Our guide robot's battery slides in from the front, and this part keeps it in place. Take the floor under the robot's centre as datum, with y to the rear.

The pack weighs 10.5 kg and is 260 wide, 190 long and 165 high. In place it fills y = -255 to -65 and z = 107 to 272, centred on x = 0. Under it is a steel plate with its top at z = 106 and M5 threads at x = ±146, y = -246 and -140. A foam pad, 96 wide, 20 high and 3 thick, goes between the pack's far end and whatever stops it, squeezed to 2, where it pushes back with about 25 kPa. At the near end a separate clamp with a pad of its own, screwed to the plate once the pack is in, keeps the pack from sliding out again.

A beam crosses above with its underside at z = 280. Behind, the drive motors swing as far as y = -60. The robot brakes at up to 3 m/s² while driving toward +y. With the pack out, a hand must reach the motor plugs behind it. Make 20 a year.

The pack must slide freely, yet stop at the right depth. A folded tunnel of 2 mm steel stands over it with 1 mm of play at each side and above. It covers the front 130 of the pack and stays open at both ends, so an arm can reach through to the plugs.

From the roof a 96 wide tongue runs back and turns down 32. Its face is at y = -63, which squeezes the pad to 2. Its back, at y = -61, stays just clear of the motors, and the roof's top at z = 275 clears the beam by 5.

The squeezed pad pushes on the tongue with 0.025 x 96 x 20 = 48 N, and braking adds at most 10.5 x 3 = 32 N. That makes 80 N, 19 below the bend: 80 x 19/(96 x 2²/6) = about 24 MPa, little for mild steel.

Windows in roof and sides take out weight. The feet turn outward, where a key reaches their screws beside the pack. Laser cutting and bending need no tool of their own.

The model, in build123d:

```python
"""Battery holder. A tunnel over the battery, with a stop at its far end."""

from build123d import *

SHEET, BEND_R, FLANGE, FLANGE_HOLE = 2, 2, 24, 15
CLEAR = {3: 3.4, 4: 4.5, 5: 5.5, 6: 6.6, 8: 9, 10: 10.5}
PLATE = (590, 570, 6)
PLATE_Z = 100
FLOOR = PLATE_Z + PLATE[2]
BATTERY, BATTERY_Y = (260, 190, 165), -160
HOLDER_LEG, HOLDER_SCREW_Y, HOLDER_PLAY, HOLDER_TAB, HOLDER_WINDOW, HOLDER_SIDE_WINDOW = 130, (-246, -140), 1, (96, 32), (200, 70), (90, 124)
PAD_SQUEEZED = 2
GLIDE = (20, 190, 1)
BATTERY_Z = FLOOR + GLIDE[2]
BATTERY_TOP = BATTERY_Z + BATTERY[2]
HANDS = (-1, 1)


def both(points):
    """Points and their mirror images across the centre plane."""
    return [(hand * x, y) for hand in HANDS for x, y in points]


def drill(plane, points, d, depth=SHEET):
    """Round holes from a plane, along its z."""
    add([Solid.make_cylinder(d / 2, depth, plane.shift_origin(plane.from_local_coords((x, y, 0)))) for x, y in points], mode=Mode.SUBTRACT)


def fold(plane, points, width):
    """A bent strip of sheet. points run along its right-hand face in the plane; the width lies evenly on both sides."""
    line = [Vector(p) for p in points]
    lefts = [Vector(0, 0, 1).cross((b - a).normalized()) for a, b in zip(line, line[1:])]
    other = [p + (m + n) * (SHEET / (1 + m.dot(n))) for p, m, n in zip(line, lefts[:1] + lefts, lefts + lefts[-1:])]
    face = Face(Wire.make_polygon(line + other[::-1]))
    for p, q, m, n in zip(line[1:], other[1:], lefts, lefts[1:]):
        for corner, outer in ((p, m.cross(n).Z > 0), (q, m.cross(n).Z < 0)):
            face = face.fillet_2d(BEND_R + SHEET * outer, [face.vertices().sort_by_distance(corner)[0]])
    return Solid.extrude(plane.offset(-width / 2) * face, plane.z_dir * width)


HOLDER_X, BATTERY_FRONT, BATTERY_BACK = BATTERY[0] / 2 + HOLDER_PLAY, BATTERY_Y - BATTERY[1] / 2, BATTERY_Y + BATTERY[1] / 2
HOLDER_SCREWS = both([(HOLDER_X + FLANGE_HOLE, y) for y in HOLDER_SCREW_Y])
BACKSTOP_Y = BATTERY_BACK + PAD_SQUEEZED

top, foot_x = BATTERY_TOP + HOLDER_PLAY, HOLDER_X + FLANGE
with BuildPart() as part:
    add(fold(Plane.XZ.offset(-BATTERY_FRONT - HOLDER_LEG / 2), [(-foot_x, FLOOR), (-HOLDER_X, FLOOR), (-HOLDER_X, top), (HOLDER_X, top), (HOLDER_X, FLOOR), (foot_x, FLOOR)], HOLDER_LEG))
    add(fold(Plane.YZ, [(BATTERY_FRONT + HOLDER_LEG, top), (BACKSTOP_Y, top), (BACKSTOP_Y, top - HOLDER_TAB[1])], HOLDER_TAB[0]))
    with BuildSketch(Plane.XY.offset(top)):
        with Locations((0, BATTERY_FRONT + HOLDER_LEG / 2)):
            RectangleRounded(*HOLDER_WINDOW, 20)
    extrude(amount=SHEET, mode=Mode.SUBTRACT)
    with BuildSketch(Plane.YZ):
        with Locations((BATTERY_FRONT + HOLDER_LEG / 2, (FLOOR + top) / 2)):
            RectangleRounded(*HOLDER_SIDE_WINDOW, 20)
    extrude(amount=foot_x, both=True, mode=Mode.SUBTRACT)
    drill(Plane.XY.offset(FLOOR), HOLDER_SCREWS, CLEAR[5])

result = part.part
```
